- Setting screw of a pipette. Turning it 24 turns moves the piston's rest position by 8.4 mm and drives a counter.
- Datum: its lower end face at full volume; heights upwards.
- A piston holder presses up into the lower end with a 90° cone, 2.4 mm across at the datum, at up to 5 N.
- Volume nut, M4 × 0.35: from 41 to 48 mm. It cannot turn. The spindle must stop against it half a turn past each end of the range, above the nut through a 0.5 mm shim with a 3 mm hole.
- Counter ring: a hexagonal hole 4.65 mm across flats. The spindle slides through it by up to 11.75 mm, between 18 and 34 mm above the datum.
- Knob: stands on the shim, with a hole 2.24 mm across flats at its narrowest, from 65.5 to 76.5 mm. An M3 locknut seats at 76.5 mm.
- Torque up to 30 N mm.
- 50,000 a year.

This screw needs a hexagon, a fine thread and a flatted stud on one axis, so I turn it from stainless 303 hexagon bar. The bar's own flats drive the counter, and 303 cuts a clean fine thread.

The stops set the lengths. Half a turn is 0.175 mm, so the hexagon ends at 41 - 0.175 = 40.825 mm. The upper shoulder, which carries the shim, is at 48 + 24.5 × 0.35 = 56.575 mm. A relief 3.4 mm across and 1.5 mm long lets the thread run out beside the hexagon. At least 5.5 mm of thread stays in the nut.

The 3 mm stud runs to 81 mm, with flats over its last 16.5 mm and M3 over the last 6. A 2.2 mm core would see only 16 × 30/(π × 2.2³) = 14 MPa.

The flats are milled first, while the bar is stiff. Both ends have centre holes, and the lower one doubles as the seat for the holder's cone. The hexagon's lower end is tapered to find the ring.

The part in build123d (millimetres):

```python
"""Spindle."""

from math import radians, tan
from build123d import *

ON_BASE = (Align.CENTER, Align.CENTER, Align.MIN)
SCREW_D, SCREW_PITCH, TURNS, OVERRUN = 4, 0.35, 24, 0.5  # the dial runs half a turn past each end of the range
UPPER_STOP = 181
STUD_D = 3
FLATS_AF = 2.2
FLATS_L = 16.5
SHIM_Z = UPPER_STOP + (TURNS + OVERRUN) * SCREW_PITCH
NUT_H = 7
SPINDLE_Z, SPINDLE_L, HEX_AF, RELIEF_D, RELIEF_L = 133, 81, 4.5, 3.4, 1.5
PIVOT_R, CENTRE_R, HEX_END_R, HEX_LEAD = 1.2, 0.7, 1.9, 1.2
HEX_L, SEAT_L = UPPER_STOP - NUT_H - OVERRUN * SCREW_PITCH - SPINDLE_Z, SHIM_Z - SPINDLE_Z
EDGE = 0.3


def profile(*points):
    """A face in the XZ plane, to be revolved or extruded."""
    return Face(Wire.make_polygon([(x, 0, z) for x, z in points]))


r, stud = SCREW_D / 2, STUD_D / 2
with BuildPart() as spindle:
    with BuildSketch():
        RegularPolygon(HEX_AF / 2, 6, major_radius=False)
    extrude(amount=HEX_L)
    revolve(profile((HEX_END_R, 0), (HEX_END_R + 2 * HEX_LEAD * tan(radians(30)), 2 * HEX_LEAD), (HEX_AF, 0)), Axis.Z, mode=Mode.SUBTRACT)
    revolve(profile((0, HEX_L), (RELIEF_D / 2, HEX_L), (RELIEF_D / 2, HEX_L + RELIEF_L), (r, HEX_L + RELIEF_L), (r, SEAT_L), (stud, SEAT_L),
                    (stud, SPINDLE_L - EDGE), (stud - EDGE, SPINDLE_L), (0, SPINDLE_L)), Axis.Z)
    with Locations((0, 0, SPINDLE_L - FLATS_L)), GridLocations(0, FLATS_AF + 1, 1, 2):
        Box(STUD_D, 1, FLATS_L, align=ON_BASE, mode=Mode.SUBTRACT)
    for end, mouth, way in ((0, PIVOT_R, 1), (SPINDLE_L, CENTRE_R, -1)):  # centre holes; the piston holder pivots in the lower one
        revolve(profile((0, end), (mouth, end), (0, end + way * mouth)), Axis.Z, mode=Mode.SUBTRACT)

result = spindle.part
```
